- Hangs a gear motor under a plate, so that its pinion meshes with a turret's slewing gear.
- Datum: the slewing axis and the plate's underside.
- Gear: 2.5 module, 90 teeth, 230 mm over the tips, lying 12 to 32 mm below the plate. Screw heads reach down to 42 mm below it, within 100 mm of the axis.
- Motor: 80 mm body, 40 mm spigot, four M6 threads on a 65 mm circle. Its 20-tooth pinion, 22 mm wide, starts 25 mm above the motor's face.
- Plate: M8 threads 52 mm either side of centre, 153 and 177 mm ahead of the axis; two 8 mm dowels 52 mm either side, 133 mm ahead, standing out 11 mm.
- An opening in the deck, 134 mm wide and reaching 192 mm ahead of the axis, is the way through.
- Tooth force up to 4.6 kN along the pitch circle, both ways, with 1.7 kN pushing the gears apart. 40 a year.

Gear mesh depends on one distance: 2.5 × (90 + 20) / 2 = 137.5 mm from the slewing axis to the motor's spigot. I mill the spigot's bore and the dowels' places in one set-up, from one block of 6061. A bent or welded bracket would need machining there anyway.

It is a U. A 12 mm floor carries the motor 58 mm below the plate, which centres the pinion on the gear. Two legs, 22 mm thick, rise either side of the pinion and end 124 mm from the axis, clear of the 115 mm gear radius. The floor runs on under the gear and passes 4 mm below the screw heads.

One dowel fits a round hole, the other a slot that only stops rotation. If the four M8 screws ever slipped, the round hole would take 4.6 kN sideways and up to 1.8 kN fore and aft, together 4.9 kN at 56 MPa.

CAD program (CadQuery, mm):

```python
"""Slew shelf. z runs up the slewing axis, with the plate's underside at z = 386 (DECK_Z); -y is ahead."""

import cadquery as cq

DECK_Z = 386
SLEW_MODULE, SLEW_TEETH, SLEW_PINION = 2.5, 90, 20
SLEW_Y, SHELF_Z, SHELF_X, SHELF_Y = -SLEW_MODULE * (SLEW_TEETH + SLEW_PINION) / 2, 328, (41, 63), (-188, -124, -94)
PIN_SLIP, PIN_DEPTH, PIN_FLOAT = 8.02, 13, 1  # slip fit for the dowels' free ends, its depth, and their room each way along a slot
M6_CLEAR, M8_CLEAR = 6.6, 9

SLEW_DRIVE = cq.Workplane("XY", origin=(0, SLEW_Y, SHELF_Z))
DECK = cq.Workplane("XY", origin=(0, 0, DECK_Z))
SHELF_SCREWS = [(x, y) for x in (-52, 52) for y in (-177, -153)]
SHELF_DOWELS = [(-52, -133), (52, -133)]

plate = (
    cq.Workplane("XY", origin=(0, (SHELF_Y[0] + SHELF_Y[2]) / 2, SHELF_Z))
    .rect(2 * SHELF_X[1], SHELF_Y[2] - SHELF_Y[0])
    .extrude(12)
    .edges("|Z")
    .fillet(4)
)
post_x = (SHELF_X[0] + SHELF_X[1]) / 2
posts = (
    cq.Workplane("XY", origin=(0, (SHELF_Y[0] + SHELF_Y[1]) / 2, SHELF_Z))
    .pushPoints([(-post_x, 0), (post_x, 0)])
    .rect(SHELF_X[1] - SHELF_X[0], SHELF_Y[1] - SHELF_Y[0])
    .extrude(DECK_Z - SHELF_Z)
    .edges("|Z")
    .fillet(4)
)

hole, slot = SHELF_DOWELS
shelf = (
    plate.union(posts)
    .copyWorkplane(SLEW_DRIVE)
    .circle(40.03 / 2)
    .cutBlind(12)
    .copyWorkplane(SLEW_DRIVE)
    .polarArray(65 / 2, 45, 360, 4)
    .circle(M6_CLEAR / 2)
    .cutBlind(12)
    .copyWorkplane(DECK)
    .pushPoints([hole])
    .circle(PIN_SLIP / 2)
    .cutBlind(-PIN_DEPTH)
    .copyWorkplane(DECK)
    .pushPoints([slot])
    .slot2D(2 * PIN_FLOAT + PIN_SLIP, PIN_SLIP)  # the second dowel only clocks it
    .cutBlind(-PIN_DEPTH)
    .copyWorkplane(DECK)
    .pushPoints(SHELF_SCREWS)
    .hole(M8_CLEAR)
)

result = shelf
```
